Design the arm that carries one motor of a quadcopter, 1,200 a year; one shape should serve all four corners. Take the middle of the machine as datum, x along it. The motor axis is at (106, 120), with four M3 screws on a 16 to 19 mm circle and a shaft end that needs a 9 mm hole. The root is clamped between two flat plates that end 96 mm short of that axis. M3 screws pass at (47, 35.5) and (43, 16), and at (37, 0) one is shared with the opposite arm, which fills the far side of y = 0. A board screw at (15.25, 15.25) must stay put while the arm is changed. The motor lifts 25 N and should move under 1 mm; the tip may take a 100 N knock. Our shop stocks no carbon laminate.

A flat arm can be turned over to serve the other hand, so one routed shape does for all corners. The beam is 18 × 6 mm. Thrust gives 25 × 96/108 = 22 MPa, and a knock at the tip, 24.5 mm beyond the motor axis, gives 112 MPa.

In carbon laminate at 55 GPa the beam bends 0.4 mm. In phenolic laminate, the nearest sheet we have, it bends about 3 mm and has no margin for the knock. Phenolic arms are for checking fits only; the size is right for carbon, with fibres along the beam.

The root flares by 12° a side to take in its screws. It has half a notch round the shared screw, and an open slot past the board screw, so the arm slides out sideways. Radial slots 3.2 mm wide cover the motor circles on a 27.5 mm pad. The triangular window lies outboard of the motor axis, where thrust causes no bending.

CAD program (build123d, mm):

```python
"""Arm. The origin is the motor axis, and +x points to the tip. Two of the four are fitted turned over."""

import math
from build123d import *

M3_CLEAR = 3.2
EDGE_BREAK = 0.3  # on the routed face of each plate, and as the lead-in of its M3 holes
ARM_T = 6
MID_POST_X = 43
MID_POST_Y = 16
STACK = 30.5
CENTRE_NUT_X, LOBE_NUT_X, LOBE_NUT_Y = 37, 47, 35.5
LOBE_PAST_NUT = 7
LOBE_FLARE = 12
DIAGONAL, ARM_ANGLE, BEAM_W = 320, 55, 18
PAD_D, PAD_TIP_X, PAD_TIP_R, NECK_ANGLE, NECK_R = 27.5, 17.5, 7, 27, 12
SHAFT_HOLE_D, MOTOR_CIRCLES = 9, (16, 19)  # motor face: four M3 on a 16 to 19 mm circle
WINDOW_X, WINDOW_Y, WINDOW_APEX_X, WINDOW_R, WINDOW_TIP_R = 9.5, 5.5, 26.5, 2.8, 2.8
ROOT_GAP, ROOT_HEEL_X, ROOT_TOE_Y, ROOT_R, ROOT_CORNER_R = 0.1, 24, 15, 3, 1
M3_HOLE = {"radius": M3_CLEAR / 2, "counter_sink_radius": M3_CLEAR / 2 + EDGE_BREAK, "counter_sink_angle": 90}


def polar(length, angle):
    return Vector(length, 0).rotate(Axis.Z, angle)


def at_y(point, angle, y):
    """The x at which a line through the point, at that angle, reaches y."""
    return point.X + (y - point.Y) / math.tan(math.radians(angle))


def both_sides(half):
    """The corners on both sides of the x axis, from those on its +y side."""
    return half + [(x, -y, r) for x, y, r in reversed(half)]


def outline(corners):
    """A closed sketch through (x, y, radius) corners."""
    with BuildSketch() as sketch:
        with BuildLine():
            Polyline(*[(x, y) for x, y, _ in corners], close=True)
        make_face()
        for x, y, radius in corners:
            if radius:
                fillet(sketch.vertices().sort_by_distance((x, y, 0))[0], radius)
    face = sketch.face()
    return face if face.normal_at().Z > 0 else -face


LOBE_NUT = Vector(LOBE_NUT_X, LOBE_NUT_Y)
ALONG, ACROSS = polar(1, ARM_ANGLE), polar(1, ARM_ANGLE + 90)
ARM_REACH = math.sqrt((DIAGONAL / 2) ** 2 - LOBE_NUT.dot(ACROSS) ** 2) - LOBE_NUT.dot(ALONG)
MOTOR = LOBE_NUT + ALONG * ARM_REACH
LOBE_IN = LOBE_NUT + ALONG * LOBE_PAST_NUT + ACROSS * BEAM_W / 2
LOBE_OUT = LOBE_IN - ACROSS * BEAM_W
INNER_ANGLE, OUTER_ANGLE = ARM_ANGLE - LOBE_FLARE, ARM_ANGLE + LOBE_FLARE


def on_arm(x, y):
    """A place on the frame, as the rear right arm sees it from its motor axis."""
    offset = Vector(x, y) - MOTOR
    return offset.dot(ALONG), offset.dot(ACROSS)


def top_edges(plate):
    return plate.faces().sort_by(Axis.Z)[-1].edges()


pad_r = PAD_D / 2
neck_x = -(pad_r / math.cos(math.radians(NECK_ANGLE)) - BEAM_W / 2) / math.tan(math.radians(NECK_ANGLE))
shoulder = polar(pad_r, 90 + NECK_ANGLE)
taper = math.degrees(math.acos((pad_r - PAD_TIP_R) / PAD_TIP_X))
cheek, tip = polar(pad_r, taper), Vector(PAD_TIP_X, 0) + polar(PAD_TIP_R, taper)
head = both_sides([(neck_x, BEAM_W / 2, NECK_R), (shoulder.X, shoulder.Y, 0), (cheek.X, cheek.Y, 0), (tip.X, tip.Y, 0)])
root = [(LOBE_OUT.X, LOBE_OUT.Y, NECK_R), (at_y(LOBE_OUT, OUTER_ANGLE, ROOT_GAP), ROOT_GAP, ROOT_CORNER_R),
        (ROOT_HEEL_X, ROOT_GAP, ROOT_R), (at_y(LOBE_IN, INNER_ANGLE, ROOT_TOE_Y), ROOT_TOE_Y, ROOT_R),
        (LOBE_IN.X, LOBE_IN.Y, NECK_R)]
inner, outer = MOTOR_CIRCLES
with BuildPart() as arm:
    with BuildSketch():
        add(outline(head + [(*on_arm(x, y), r) for x, y, r in root]))
        Circle(pad_r)
        with Locations((PAD_TIP_X, 0)):
            Circle(PAD_TIP_R)
    extrude(amount=ARM_T)
    with BuildSketch():
        with PolarLocations((inner + outer) / 4, 4, start_angle=45):
            SlotCenterToCenter((outer - inner) / 2, M3_CLEAR)
    extrude(amount=ARM_T, mode=Mode.SUBTRACT)
    extrude(outline([(WINDOW_X, -WINDOW_Y, WINDOW_R), (WINDOW_APEX_X, 0, WINDOW_TIP_R), (WINDOW_X, WINDOW_Y, WINDOW_R)]),
            amount=ARM_T, mode=Mode.SUBTRACT)
    Hole(SHAFT_HOLE_D / 2)
    # Half a notch round the screw that it shares with its neighbour
    with Locations(on_arm(CENTRE_NUT_X, 0)):
        Hole(M3_CLEAR / 2)
    # An open slot passes the builder's stack screw, so that the arm can be changed with the boards in place
    with BuildSketch():
        SlotCenterPoint(on_arm(STACK / 2, 0), on_arm(STACK / 2, STACK / 2), M3_CLEAR)
    extrude(amount=ARM_T, mode=Mode.SUBTRACT)
    chamfer(top_edges(arm), EDGE_BREAK)
    # Two through screws
    with Locations((0, 0, ARM_T)), Locations(on_arm(LOBE_NUT_X, LOBE_NUT_Y), on_arm(MID_POST_X, MID_POST_Y)):
        CounterSinkHole(**M3_HOLE)

result = arm.part
```
